Tail of a drone's laser scanner; 100 a year. Datum in mm: x forward, y from the middle, z up.

- Laps at least 4 under the front cover's rear edge, which runs through (x, z) = (62, 190), (8, 146), (−62, 120), (−117, 88). The cover's belly ends at x = −124, and is lapped by 4 too. Cover's inside: half width 78, roof at z = 175 at x = −60 and 166 at x = −125.
- Battery 77 long, 76 × 42, centred at z = 83, drawn out rearward at x = −163. Its underside has a groove 4 wide, 2.5 deep at y = 24.
- Ahead of it: battery contact 30 × 10 at z = 83; drawer plug 36 × 10 at z = 50.
- Bulkhead at x = −74: M3 threads at y = ±29, z = 70 and 96.
- Battery door 106 × 52, M3 screws at y = ±47, z = 83.
- Three 16 mm panel units at z = 128, y = 56, −31, −56.
- A removable 32 mm stem passes up through the roof at x = y = 0.
- Lets out 7 l/s of air.

Skin, battery sleeve, connector seats and screw pillars make one piece with hollows in several directions. A mould for that would need many slides for 100 parts a year, so it is sintered in PA12.

The skin is 1.8 thick and stands 0.4 inside the cover. The sleeve leaves 0.3 round the battery. A rib 3 wide on its floor enters the battery's groove, so the battery goes in only one way up.

The sleeve ends in a 3 mm wall that holds the battery contact and, below it, the drawer plug. Four 9 mm pillars run from this wall to the bulkhead. Their screws go in through the empty sleeve, with heads sunk 2.7 so that the battery clears them. Once the stem is out, the tail thus comes off from behind, and its plug parts as it slides.

Six slots of 59 by 4.4 let the air out: 1,530 mm² in all, or 4.6 m/s at 7 l/s. Two bosses take heat-set inserts for the door, and the stem has a 33 mm hole.

CAD program (FreeCAD, mm):

```python
"""Pod rear housing."""

import math
import FreeCAD as App
import Part
from FreeCAD import Vector

CLEAR = {2: 2.4, 2.5: 2.9, 3: 3.4, 4: 4.5, 5: 5.5}
INSERT_D = 4
INSERT_HOLE_L = 6.5
UP = (0, 0, 1)
SWITCH_D = 16
PLUG_LOW = 162
PLUG_STEM = 32
POD_TAIL = -163
HOUSING_INSET = 2.4
HOUSING_WALL = 1.8
POD_ROWS = [  # x; half width and height of the shoulder; roof; half width and height of the bilge; belly; blend
    (190, 63, 120, 126, 48, 30, 19, 0),
    (135, 76, 139, 156, 62, 32, 16, 50),
    (45, 79, 150, 179, 70, 37, 16, 60),
    (-60, 80.2, 151, 178, 72, 43, 18, 60),
    (-125, 80.8, 149, 169, 73, 48, 23.5, 30),
    (-176, 81, 145, 158, 74, 52.5, 28, 0)]
COVER_EDGE = [(62, 190), (46, 165), (8, 146), (-62, 120), (-117, 88), (-150, 55), (-166, 20)]  # where the cover ends, seen from the side
COVER_BELLY_END, COVER_LAP = -124, 4
POD_BATTERY = (77, 76, 42)
POD_BATTERY_Z = 83
SLEEVE_SCREWS = (29, 13)
DOOR_SCREW_Y = 47
TAIL_PORTS, TAIL_PORT_Z, TAIL_VENT = (56, -56, -31), 128, (12.5, 131, 59, 4.4)  # button, data port and the laser's key switch; the slots' middle, length and width
BATTERY_RIB = (24, 3, 2)  # y, wide, high: the pack goes in one way only
DOCK = (36, 10)
DOCK_Z = 50
BENCH_FROM = -74

XZ = App.Rotation(Vector(1, 0, 0), 90)  # normal -y
YZ = App.Rotation(Vector(1, 1, 1), 120)  # normal +x


def corners(x, y):
    return [(x, y), (-x, y), (-x, -y), (x, -y)]


def outline(points):
    """A face through (x, y) or (x, y, corner radius) points."""
    bends = []
    for a, b, c in zip([points[-1], *points], points, [*points[1:], points[0]]):
        p = Vector(*b[:2])
        if len(b) == 3:
            radius = b[2]
            u, v = (Vector(*a[:2]) - p).normalize(), (Vector(*c[:2]) - p).normalize()
            half = u.getAngle(v) / 2
            reach = radius / math.tan(half)
            middle = p + (u + v).normalize() * (radius / math.sin(half) - radius)
            bends.append([p + u * reach, middle, p + v * reach])
        else:
            bends.append([p])
    edges = []
    for a, b in zip([bends[-1], *bends], bends):
        edges.append(Part.LineSegment(a[-1], b[0]).toShape())
        if len(b) == 3:
            edges.append(Part.Arc(*b).toShape())
    return Part.Face(Part.Wire(edges))


def inset(points, by):
    """An anticlockwise outline moved in; its corner radii follow."""
    out = []
    for a, b, c in zip([points[-1], *points], points, [*points[1:], points[0]]):
        u = (Vector(*b[:2]) - Vector(*a[:2])).normalize()
        v = (Vector(*c[:2]) - Vector(*b[:2])).normalize()
        p = Vector(*b[:2]) + Vector(-u.y - v.y, u.x + v.x, 0) * (by / (1 + u.dot(v)))
        out.append((p.x, p.y, *([b[2] - math.copysign(1, u.cross(v).z) * by] if len(b) == 3 else [])))
    return out


def prism(points, start, end, plane):
    """An outline drawn on a plane and extruded along its normal from start to end."""
    solid = outline(points).extrude(Vector(0, 0, end - start))
    solid.Placement = App.Placement(plane.multVec(Vector(0, 0, start)), plane)
    return solid


def block(x0, x1, y0, y1, z0, z1):
    return Part.makeBox(abs(x1 - x0), abs(y1 - y0), abs(z1 - z0), Vector(min(x0, x1), min(y0, y1), min(z0, z1)))


def rod(d, start, way, length):
    return Part.makeCylinder(d / 2, length, Vector(*start), Vector(*way))


def blended(rows, step, far):
    """Rows at even steps along a control polygon of rows; the last size of a row is how far its corner is blended."""
    mix = lambda a, b, t: [u + (v - u) * t for u, v in zip(a, b)]
    fine = [rows[0][:-1]]
    for a, b, c in zip(rows, rows[1:], rows[2:]):
        p, q = mix(b[:-1], a, min(b[-1] / far(a, b), 0.5)), mix(b[:-1], c, min(b[-1] / far(b, c), 0.5))
        fine += [mix(mix(p, b, k / 24), mix(b[:-1], q, k / 24), k / 24) for k in range(25)]
    fine.append(rows[-1][:-1])
    run = [0]
    for a, b in zip(fine, fine[1:]):
        run.append(run[-1] + far(a, b) + 1e-9)
    count = round(run[-1] / step)
    out = []
    for k in range(count + 1):
        s = run[-1] * k / count
        i = min(sum(r <= s for r in run), len(run) - 1)
        out.append(mix(fine[i - 1], fine[i], (s - run[i - 1]) / (run[i] - run[i - 1])))
    return out


def bezier(poles):
    curve = Part.BezierCurve()
    curve.setPoles(poles)
    return curve.toShape()


def pod_body(wall=0.0):
    """The pod's skin, or with a wall the room inside it."""
    sections = []
    for x, shoulder, high, roof, bilge, low, belly in blended(POD_ROWS, 24, lambda a, b: abs(a[0] - b[0])):
        shoulder, roof, bilge, belly, high, low = shoulder - wall, roof - wall, bilge - wall, belly + wall, high - 0.6 * wall, low + 0.4 * wall
        sides = []
        for s in (1, -1):
            at = lambda y, z: Vector(x, s * y, z)
            eave, flank = at(shoulder - 6, high + 0.25 * (roof - high) + 1), at(shoulder, high - 5)
            sides.append([[at(0, roof), at(0.62 * shoulder, roof), eave],
                          [eave, at(shoulder, high), flank],
                          [flank, at(shoulder, (high + low) / 2), at(bilge, low)],
                          [at(bilge, low), at(bilge - 3, belly + 2), at(bilge - 22, belly), at(0, belly)]])
        # down one side and up the other
        loop = sides[0] + [poles[::-1] for poles in reversed(sides[1])]
        sections.append(Part.Wire([bezier(poles) for poles in loop]))
    return Part.makeLoft(sections, True, False, False, 8)


def behind_cover(lap=0.0):
    edge = [Vector(x + lap, 0, z - lap) for x, z in COVER_EDGE]
    curve = Part.BSplineCurve()
    curve.interpolate(edge)
    rest = Part.makePolygon([edge[-1], Vector(edge[-1].x + 4, 0, -5), Vector(-200, 0, -5), Vector(-200, 0, edge[0].z), edge[0]])
    face = Part.Face(Part.Wire([curve.toShape(), *rest.Edges]))
    return face.extrude(Vector(0, 100, 0)).fuse(face.extrude(Vector(0, -100, 0)))


def sleeve_end():
    return POD_TAIL + POD_BATTERY[0] + 0.3


def sleeve_screw_spots():
    return [(y, POD_BATTERY_Z + z) for y, z in corners(*SLEEVE_SCREWS)]


def battery_rib():
    """The sleeve's rib, about the pack's origin, long enough to split the pack's room from end to end."""
    (y, wide, high), floor = BATTERY_RIB, -POD_BATTERY[2] / 2
    return block(-2, POD_BATTERY[0] + 2, y - wide / 2, y + wide / 2, floor - 1, floor + high)


def dock_block(grow, start, end):
    return block(start, end, -DOCK[0] / 2 - grow, DOCK[0] / 2 + grow, DOCK_Z - DOCK[1] / 2 - grow, DOCK_Z + DOCK[1] / 2 + grow)


def slot(x, y, z, length, width, deep):
    """A slot along y, cut along x."""
    r, h = width / 2, (length - width) / 2
    a, b, c, d = Vector(x, y - h, z - r), Vector(x, y + h, z - r), Vector(x, y + h, z + r), Vector(x, y - h, z + r)
    wire = Part.Wire([Part.LineSegment(a, b).toShape(), Part.Arc(b, Vector(x, y + h + r, z), c).toShape(),
                      Part.LineSegment(c, d).toShape(), Part.Arc(d, Vector(x, y - h - r, z), a).toShape()])
    return Part.Face(wire).extrude(Vector(deep, 0, 0))


side = [(POD_TAIL, 200), (POD_TAIL, 52, 30), (POD_TAIL + 16, 20), (100, 20), (100, 200)]
bay = lambda grow: [(y, POD_BATTERY_Z + z, 4 + grow) for y, z in corners(POD_BATTERY[1] / 2 + grow, POD_BATTERY[2] / 2 + grow)]

housing = pod_body(HOUSING_INSET).common(prism(side, -90, 90, XZ))
housing = housing.common(behind_cover(COVER_LAP).fuse(block(-200, COVER_BELLY_END + COVER_LAP, -95, 95, 0, 90)))
housing = housing.cut(pod_body(HOUSING_INSET + HOUSING_WALL).common(prism(inset(side, HOUSING_WALL), -90, 90, XZ)))

# the battery's sleeve, with the dock's frame below its end
sleeve = prism(bay(1.9), POD_TAIL + 1, sleeve_end() + 3, YZ)
sleeve = sleeve.fuse([
    dock_block(4, sleeve_end(), sleeve_end() + 3),
    block(sleeve_end(), sleeve_end() + 3, -DOCK[0] / 2 - 4, DOCK[0] / 2 + 4, DOCK_Z, POD_BATTERY_Z - POD_BATTERY[2] / 2 - 1)]).removeSplitter()
housing = housing.fuse(sleeve)
housing = housing.fuse([rod(9, (sleeve_end() + 1, y, z), (1, 0, 0), BENCH_FROM - sleeve_end() - 1) for y, z in sleeve_screw_spots()])
housing = housing.fuse([rod(2 * INSERT_D, (POD_TAIL + 1, s * DOOR_SCREW_Y, POD_BATTERY_Z), (1, 0, 0), INSERT_HOLE_L - 1) for s in (1, -1)])

# the pack's room leaves the rib standing
room = prism(bay(0.3), POD_TAIL - 1, sleeve_end(), YZ).cut(battery_rib().translated(Vector(POD_TAIL, 0, POD_BATTERY_Z)))
housing = housing.cut(room)
housing = housing.cut(block(sleeve_end() - 1, sleeve_end() + 4, -15.1, 15.1, POD_BATTERY_Z - 5.1, POD_BATTERY_Z + 5.1))
for d, deep in ((CLEAR[3], 15), (6.4, 2.7)):
    housing = housing.cut([rod(d, (sleeve_end(), y, z), (1, 0, 0), deep) for y, z in sleeve_screw_spots()])
housing = housing.cut([rod(INSERT_D, (POD_TAIL - 1, s * DOOR_SCREW_Y, POD_BATTERY_Z), (1, 0, 0), 9) for s in (1, -1)])
housing = housing.cut([rod(SWITCH_D + 0.3, (POD_TAIL - 1, y, TAIL_PORT_Z), (1, 0, 0), 9) for y in TAIL_PORTS])
housing = housing.cut(dock_block(0.1, sleeve_end() - 1, sleeve_end() + 4))

# the cooling air leaves here
y, z, length, width = TAIL_VENT
housing = housing.cut([slot(POD_TAIL - 1, y, z + 6 * (k - 2.5), length, width, 5) for k in range(6)])
housing = housing.cut(rod(PLUG_STEM + 1, (0, 0, PLUG_LOW), UP, 25))

result = housing
Part.show(result)
```
